This is the front insulator of a 690 V, three-pole panel plug; 50,000 are needed a year. Sizes run from its mating face and main axis. A cable socket takes a D-shaped nose, 21.4 x 17 mm, stops 14.3 mm back, has five coding ribs and locks with a top catch 1 mm deep. Pins of 2.6 mm stand in 5.7 mm bores at x 0, z 2.1 and x ±3.8, z -3.9; their 3.1 mm shanks end in heads that bear forward at 30 mm. A 2.57 x 1.78 O-ring on each pin, 14.6 mm back, seals it to the wall of its bore. A rubber band 0.7 mm thick and 3.1 mm wide seals the nose, and a 28.5 x 2 O-ring seals a 32 mm housing bore. That housing has a top slot for a 6.3 mm key and two side channels, 34 mm across, with windows to catch in. A rear insulator closes the back at 31.4 mm and passes on 240 N of wire pull. Service is wet, -40 to 105 °C, and needs V-0 plastic.

One piece must insulate, seal and spring, so I use flame-retardant polycarbonate, injection moulded along the axis with four slides for the side features.

The latch is a tongue 1.9 mm thick at its root, tapering to a cross bar with a wing each side for the socket's catch. Two side arms carry 1 mm barbs, 35.9 mm over all, which press in about 1 mm to pass the 34 mm channels. They are only 1.05 mm thick at the barb, so they bend easily. A 6.3 mm tab enters the key slot.

The O-ring groove is 28.8 mm in diameter: the ring stretches 1% and is squeezed 20% in the 32 mm bore. The seal's seat is sunk 0.7 mm, so the band lies flush. Each pin bore tapers to 5.3 mm at its O-ring, which leaves 1.35 mm beside the pin and squeezes the ring 24%.

Inside, a sleeve round each shank runs back to 30 mm and holds the head against unplugging. The space round the sleeves is open and the nose is cored from behind, which avoids thick sections that sink.

The model, in CadQuery:

```python
"""Body."""

import math

import cadquery as cq

WIDTH = 35.9
DRAFT, PLAY, EDGE_R = 0.6, 0.1, 0.3
PE_Z, LN_X, LN_Z = 2.1, 3.8, -3.9
BORE_D, BORE_DEPTH, BORE_DRAFT = 5.7, 15.8, 0.8
NOSE_R, NOSE_TOP, NOSE_CORNER = 10.7, 6.3, 4.6
KEY_LENGTH = 9.5
TOP_KEY_X, TOP_KEY_W, TOP_KEY_DEPTH, TOP_KEY_R = 4.2, 4.8, 1.6, 1.5
SIDE_KEY_X, SIDE_KEY_Z, SIDE_KEY_R, SIDE_KEY_FLARE = 9.3, -2.8, 1.9, 25
LOW_KEY_W, LOW_KEY_DEPTH = 2.4, 2.3
SEAL_Y = 10.4
SEAL_SINK = SEAL_WALL = 0.7
COLLAR_Y, COLLAR_R, COLLAR_TOP, COLLAR_SLOPE = 14.6, 12, 10.7, 40
LEDGE_Y, LEDGE_R, LEDGE_TOP = 14.3, 11.5, 1.2
FLANGE_Y, FLANGE_BACK, FLANGE_R, FLANGE_FLAT, FLANGE_BOTTOM = 15.5, 16.6, 16.2, 12.7, 15.4
NECK_R = 13.8
GATE_W = 3  # a tab on the flange's lower flat takes the gate
NOTCHES = [(-3.7, 5, 1), (-9.7, -6.3, 1), (-9, -5, -1)]  # from x, to x, above or below
WING_X, WING_BACK, RAMP_BACK = 11.7, 18.4, 19.4  # a wall of 1 at the flange
PAD_R, PAD_H, PAD_FLAT = 14.5, 14.4, 14.2
SEAT_R, RING_Y, GROOVE_Y, RIM_Y, RIM_BACK = 15.9, 24.8, 27.6, 30.2, 31.4
GROOVE_R = 14.4
TAB_Y, TAB_T, TAB_W, TAB_TOP, TAB_DRAFT = 24.3, 1.8, 6.3, 17.8, 1.5
CLIP_Y, CLIP_ROOT, CLIP_H = 16.9, 26.4, 4.9
CLIP_T = 1.05  # the least wall that fills
BARB_H, BARB_LAND, BARB_LENGTH = 1, 0.5, 1.8
NUB_LENGTH, NUB_H = 0.9, 2
BAR_Y, BAR_BACK, BAR_W, BAR_UNDER, BAR_TOP, BAR_LAND = 2.7, 4.8, 8.2, 9.9, 11.3, 0.5
TONGUE_TIP_W, TONGUE_ROOT_W, TONGUE_UNDER, TONGUE_TOP = 4.3, 6.4, 8.9, 10.9
ROOM_Y, ROOM_R, ROOM_FLAT = 17, 13.1, 11.9
STEP_Y, ROOM_STEP = 25.6, 0.7
CORE_X, CORE_Z, CORE_D, CORE_FLOOR = 6.4, 1.3, 3.9, 1.8
LOW_CORE_Z, LOW_CORE_D = -7.6, 2.6
SLEEVE_D, SLEEVE_END_D = 5.9, 5.6
SHANK_D, SHANK_PLAY = 3.1, 0.25
HEAD_Y = 30
POLES = [(0, PE_Z), (-LN_X, LN_Z), (LN_X, LN_Z)]  # PE, L, N
CORES = [(-CORE_X, CORE_Z), (CORE_X, CORE_Z)]
FAR = 40


def forward(y):
    """The plane across the axis at y that looks toward the mating face."""
    return cq.Workplane("XZ", origin=(0, y, 0))


def rearward(y):
    """The plane across the axis at y that looks toward the wires."""
    return cq.Workplane(cq.Plane(origin=(0, y, 0), xDir=(-1, 0, 0), normal=(0, 1, 0)))


def nose_outline(y, inset=0):
    r, top, corner = NOSE_R - inset, NOSE_TOP - inset, NOSE_CORNER - inset
    return (
        forward(y)
        .moveTo(-r, 0)
        .lineTo(-r, top - corner)
        .tangentArcPoint((corner, corner))
        .lineTo(r - corner, top)
        .tangentArcPoint((corner, -corner))
        .lineTo(r, 0)
        .threePointArc((0, -r), (-r, 0))
        .close()
    )


def room_outline(y, inset=0):
    r, flat = ROOM_R - inset, ROOM_FLAT - inset
    h = math.sqrt(r**2 - flat**2)
    return (
        forward(y)
        .moveTo(-flat, -h)
        .lineTo(-flat, h)
        .threePointArc((0, r), (flat, h))
        .lineTo(flat, -h)
        .threePointArc((0, -r), (-flat, -h))
        .close()
    )


def round_below(y, r, top):
    """A circle across the axis at y, cut off flat at the height top."""
    w = math.sqrt(r**2 - top**2)
    return forward(y).moveTo(-w, top).lineTo(w, top).threePointArc((0, -r), (-w, top)).close()


# Neck, ring, O-ring groove and rim
body = (
    cq.Workplane("XY")
    .polyline([(0, FLANGE_BACK), (NECK_R, FLANGE_BACK), (NECK_R, RING_Y), (SEAT_R, RING_Y), (SEAT_R, GROOVE_Y),
               (GROOVE_R, GROOVE_Y), (GROOVE_R, RIM_Y), (SEAT_R, RIM_Y), (SEAT_R, RIM_BACK),
               (0, RIM_BACK)])
    .close()
    .revolve(360, (0, 0, 0), (0, 1, 0))
    .edges("%CIRCLE")
    .filter(lambda e: e.Center().y > RAMP_BACK)
    .fillet(EDGE_R)
)

# Flange with its coding notches and gate tab
flange_t = FLANGE_BACK - FLANGE_Y
flange = (
    forward(FLANGE_BACK)
    .circle(FLANGE_R)
    .extrude(flange_t)
    .cut(forward(FLANGE_BACK).moveTo(0, -FLANGE_BOTTOM - FAR / 2).rect(FAR, FAR).extrude(flange_t))
)
for x0, x1, side in NOTCHES:
    flange = flange.cut(
        forward(FLANGE_BACK).moveTo((x0 + x1) / 2, side * FAR / 2).rect(x1 - x0, FAR).extrude(flange_t)
    )
flange = (
    flange.union(forward(FLANGE_BACK).circle(NECK_R).extrude(flange_t))
    .edges("|Y")
    .filter(lambda e: abs(e.Center().x) < WING_X and e.Center().z > EDGE_R - FLANGE_BOTTOM)
    .fillet(EDGE_R)
    .union(forward(FLANGE_BACK).moveTo(0, -SEAT_R / 2).rect(GATE_W, SEAT_R).extrude(flange_t))
)
body = body.union(flange)

# Side wings and pads, cut back in a ramp that leaves the clips their room
wings = (
    forward(WING_BACK)
    .placeSketch(cq.Sketch().circle(FLANGE_R).rect(2 * WING_X, FAR, mode="s"))
    .extrude(WING_BACK - FLANGE_BACK)
)
pads = (
    forward(RING_Y)
    .placeSketch(cq.Sketch().circle(PAD_R).rect(FAR, PAD_H, mode="i"))
    .extrude(RING_Y - FLANGE_BACK)
)
ramp = (
    cq.Workplane("XY")
    .polyline([(FLANGE_FLAT, FLANGE_Y), (FAR, FLANGE_Y), (FAR, CLIP_ROOT), (PAD_FLAT, CLIP_ROOT),
               (PAD_FLAT, RAMP_BACK), (FLANGE_FLAT, FLANGE_BACK)])
    .close()
    .extrude(FLANGE_R, both=True)
)
body = body.union(wings).union(pads).cut(ramp).cut(ramp.mirror("YZ"))

# Collar with a ledge round its lower half, seal seat and nose
body = (
    body.union(round_below(FLANGE_Y, COLLAR_R, COLLAR_TOP).extrude(FLANGE_Y - COLLAR_Y, taper=COLLAR_SLOPE))
    .union(round_below(FLANGE_Y, LEDGE_R, LEDGE_TOP).extrude(FLANGE_Y - LEDGE_Y))
    .union(nose_outline(COLLAR_Y, SEAL_SINK).extrude(COLLAR_Y - SEAL_Y))
    .union(nose_outline(SEAL_Y).extrude(SEAL_Y, taper=DRAFT))
    .faces("<Y")
    .edges()
    .fillet(EDGE_R)
)

# Five keyways and three pin bores
top_keys = (
    rearward(0)
    .pushPoints([(-TOP_KEY_X, NOSE_TOP), (TOP_KEY_X, NOSE_TOP)])
    .rect(TOP_KEY_W - 2 * TOP_KEY_R, 2 * TOP_KEY_DEPTH - 2 * TOP_KEY_R)
    .offset2D(TOP_KEY_R)
    .extrude(KEY_LENGTH, taper=DRAFT)
)
side_key = (
    rearward(0)
    .moveTo(SIDE_KEY_X + SIDE_KEY_R, SIDE_KEY_Z)
    .slot2D(4 * SIDE_KEY_R, 2 * SIDE_KEY_R)
    .extrude(KEY_LENGTH, taper=DRAFT)
)
flared_key = side_key.rotate((-SIDE_KEY_X, 0, SIDE_KEY_Z), (-SIDE_KEY_X, 1, SIDE_KEY_Z), -SIDE_KEY_FLARE)
low_key = (
    rearward(0)
    .moveTo(0, -NOSE_R)
    .rect(LOW_KEY_W - 2 * EDGE_R, 2 * LOW_KEY_DEPTH - 2 * EDGE_R)
    .offset2D(EDGE_R)
    .extrude(KEY_LENGTH, taper=DRAFT)
)
body = body.cut(top_keys).cut(low_key)
for key in (side_key, flared_key):
    body = body.cut(key).cut(key.mirror("YZ"))
body = body.cut(rearward(0).pushPoints(POLES).circle(BORE_D / 2).extrude(BORE_DEPTH, taper=BORE_DRAFT))

# Latch: a tapered tongue that ends in a ramped cross bar
bar_run, bar_rise = BAR_BACK - BAR_Y, BAR_TOP - BAR_UNDER - BAR_LAND
bar_r = (bar_run**2 + bar_rise**2) / (2 * bar_rise)  # level at the top of the bar
bar_slope = math.atan2(bar_rise, bar_run)
latch = (
    cq.Workplane("YZ")
    .polyline([(BAR_BACK, BAR_TOP), (BAR_BACK, TONGUE_TOP), (FLANGE_Y - EDGE_R, TONGUE_TOP),
               (FLANGE_Y, TONGUE_TOP + EDGE_R), (FLANGE_Y, TONGUE_UNDER), (BAR_Y, BAR_UNDER),
               (BAR_Y, BAR_UNDER + BAR_LAND)])
    .threePointArc(
        (BAR_BACK - bar_r * math.sin(bar_slope), BAR_TOP - bar_r * (1 - math.cos(bar_slope))),
        (BAR_BACK, BAR_TOP),
    )
    .close()
    .extrude(BAR_W / 2, both=True)
)
tongue_side = (
    cq.Workplane("XY")
    .polyline([(TONGUE_TIP_W / 2, BAR_BACK), (BAR_W, BAR_BACK), (BAR_W, FLANGE_Y),
               (TONGUE_ROOT_W / 2, FLANGE_Y)])
    .close()
    .extrude(FLANGE_R)
)
body = body.union(latch.cut(tongue_side).cut(tongue_side.mirror("YZ")))

# Key tab, which also stops the insert in its housing
tab = (
    cq.Workplane("XY", origin=(0, TAB_Y + TAB_T / 2, ROOM_R))
    .rect(TAB_W, TAB_T)
    .extrude(TAB_TOP - ROOM_R, taper=TAB_DRAFT)
    .faces(">Z")
    .edges()
    .fillet(EDGE_R)
)
body = body.union(tab)

# Clips: the barb catches in the housing's window, the nub stays under its wall
barb_x = WIDTH / 2
arm_x = barb_x - BARB_H
clip = (
    cq.Workplane("XY")
    .polyline([(arm_x - CLIP_T, CLIP_Y), (barb_x, CLIP_Y), (barb_x, CLIP_Y + BARB_LAND),
               (arm_x, CLIP_Y + BARB_LENGTH), (SEAT_R - EDGE_R, GROOVE_Y - EDGE_R),
               (PAD_FLAT + 2 * PLAY, GROOVE_Y - EDGE_R), (arm_x - CLIP_T, CLIP_Y + BARB_LENGTH)])
    .close()
    .extrude(CLIP_H / 2, both=True)
    .union(forward(CLIP_Y).moveTo(arm_x - CLIP_T / 2, 0).rect(CLIP_T, NUB_H).extrude(NUB_LENGTH))
)
body = body.union(clip).union(clip.mirror("YZ"))

# Room, a sleeve round each contact and the nose's coring
body = body.cut(room_outline(RIM_BACK).extrude(RIM_BACK - STEP_Y, taper=DRAFT))
body = body.cut(room_outline(STEP_Y, ROOM_STEP).extrude(STEP_Y - ROOM_Y, taper=DRAFT))
for x, z in POLES:
    sleeve = (
        cq.Workplane("XY", origin=(x, 0, z))
        .polyline([(0, ROOM_Y), (SLEEVE_D / 2, ROOM_Y), (SLEEVE_END_D / 2, HEAD_Y), (0, HEAD_Y)])
        .close()
        .revolve(360, (0, 0, 0), (0, 1, 0))
        .faces(">Y")
        .edges()
        .chamfer(EDGE_R)
    )
    body = body.union(sleeve)
body = (
    body.faces("|Y")
    .filter(lambda f: abs(f.Center().y - ROOM_Y) < 0.01)
    .edges()
    .fillet(EDGE_R)
)
body = (
    body.cut(forward(ROOM_Y).pushPoints(CORES).circle(CORE_D / 2).extrude(ROOM_Y - CORE_FLOOR, taper=DRAFT))
    .cut(
        forward(ROOM_Y)
        .moveTo(0, LOW_CORE_Z)
        .circle(LOW_CORE_D / 2)
        .extrude(ROOM_Y - KEY_LENGTH - CORE_FLOOR, taper=DRAFT)
    )
    .cut(
        forward(HEAD_Y)
        .pushPoints(POLES)
        .circle(SHANK_D / 2 + SHANK_PLAY)
        .extrude(HEAD_Y - BORE_DEPTH, taper=DRAFT)
    )
)

result = body
```
